Compressed air enters a gripper's connection box from above and has to turn a right angle into the adapter beside it. This part makes the turn. Datum: the adapter's seat face and the axis of its bore, which is level.

- Adapter: bore 7 mm, 6.5 deep, then a 3 mm passage. In front of the seat face lies a round recess, 9.6 across and 3 deep.
- Air fitting: M5 stud, 4 long, pointing down, 12 mm out from the seat face. It seals on a flat round its thread.
- Lid: its underside lies 5.7 above the axis. An M2.5 screw comes through it 5.1 out and 3.8 to one side, and reaches 3.5 below it. The lid must hold the part level and take the fitting's tightening torque.
- Room in the box: 12.6 wide, 6.3 below the axis, 16.3 out from the seat face.
- 8 bar, removable by hand; 400 a year.

Square bar already has the flats that this part needs, so I saw it from 12 mm 6061 and turn the nipple in a square collet. One side is skimmed to 5.7 above the axis. That face bears on the lid and is also the fitting's seat.

The nipple is 6.95 across and 5.5 long, with a groove for a 5 × 1 O-ring. It seals without a thread, so the pipe pushes in and pulls out. Behind it, a round neck of 9 fits the adapter's recess, and the square starts 3 mm out.

A 3 mm bore runs from the nipple to the fitting's axis, where the M5 thread meets it from above. The M2.5 hole stays blind and passes the bore with 1.4 mm of metal between, so no air leaks along the screw. That screw pulls the flat against the lid, and the wide contact keeps the fitting's torque off the nipple.

The model, in build123d:

```python
"""Air pipe. z = 0 is the adapter's seat face; z runs outward along the bore's axis, y points up and x toward the M2.5 screw's side."""

from build123d import *

PITCH = {2: 0.4, 2.5: 0.45, 3: 0.5, 4: 0.7, 5: 0.8, 6: 1}
TAP_DRILL = {2: 1.6, 2.5: 2.05, 3: 2.5, 4: 3.3, 5: 4.2, 6: 5}
RUN_OUT = 1.6  # pitches of drilled hole beyond a blind thread
EDGE = 0.4
RUN = 0.05  # running clearance, taken off the shaft
HOUSING_Z = 38.5
COVER_T = 4.5
NECK_Z, NECK_H = HOUSING_Z + COVER_T, 20
ADAPTER_Z = NECK_Z + NECK_H
AIR_Y = 12.4
PIPE_Z = 21.8
BOX_Z = 80.5
BOX_H = 25
PLATE_T = 2.5
PIPE_SCREW = (55.6, 16.2)
SOCKET_X = 62.5
PIPE_W = 12
PIPE_L = 16
PIPE_X = 50.5
PIPE_THREAD = 4.3
PIPE_FLAT = BOX_Z + BOX_H / 2 - PLATE_T - ADAPTER_Z - PIPE_Z
PIPE_NECK_D, PIPE_NECK_L, NIPPLE_D, NIPPLE_L, PIPE_BORE_D = 9, 3, 7, 5.5, 3
PIPE_GROOVE_D = 5.4
PIPE_GROOVE_W = 1.4
PIPE_GROOVE_Z = -3.2
STUD_THREAD = 6
UP, DOWN = (Align.CENTER, Align.CENTER, Align.MIN), (Align.CENTER, Align.CENTER, Align.MAX)


def under(x, y, z):
    """A place whose z points down."""
    return Location((x, y, z), (180, 0, 0))


PIPE_TAP = (PIPE_SCREW[1] - AIR_Y, PIPE_FLAT, PIPE_SCREW[0] - PIPE_X)


def drilled_depth(d, deep):
    return deep + RUN_OUT * PITCH[d]


def tapped(d, deep):
    """A blind tapped hole that runs down from z = 0."""
    with BuildPart() as hole:
        Cylinder(d / 2, deep, align=DOWN)
        Cylinder(TAP_DRILL[d] / 2, drilled_depth(d, deep), align=DOWN)
    return hole.part


def sink(d, deep):
    """A round cut that runs down from z = 0."""
    with BuildPart() as hole:
        Cylinder(d / 2, deep, align=DOWN)
    return hole.part


with BuildPart() as pipe:
    with BuildSketch(Plane.XY.offset(PIPE_NECK_L)):  # its top bears on the lid and is the seat of the fitting
        with Locations((0, PIPE_FLAT)):
            Rectangle(PIPE_W, PIPE_W / 2 + PIPE_FLAT, align=(Align.CENTER, Align.MAX))
    extrude(amount=PIPE_L - PIPE_NECK_L)
    Cylinder(PIPE_NECK_D / 2, PIPE_NECK_L, align=UP)
    Cylinder((NIPPLE_D - RUN) / 2, NIPPLE_L, align=DOWN)
    chamfer(pipe.edges().sort_by(Axis.Z)[0], EDGE)
    with BuildSketch(Plane.XY.offset(PIPE_GROOVE_Z)):
        Circle(NIPPLE_D / 2)
        Circle(PIPE_GROOVE_D / 2, mode=Mode.SUBTRACT)
    extrude(amount=PIPE_GROOVE_W / 2, both=True, mode=Mode.SUBTRACT)
    with Locations(under(0, 0, -NIPPLE_L)):
        add(sink(PIPE_BORE_D, NIPPLE_L + SOCKET_X - PIPE_X), mode=Mode.SUBTRACT)
    with Locations(Location((0, PIPE_FLAT, SOCKET_X - PIPE_X), (-90, 0, 0))):
        add(tapped(5, STUD_THREAD), mode=Mode.SUBTRACT)
    with Locations(Location(PIPE_TAP, (-90, 0, 0))):
        add(tapped(2.5, PIPE_THREAD), mode=Mode.SUBTRACT)

result = pipe.part
```
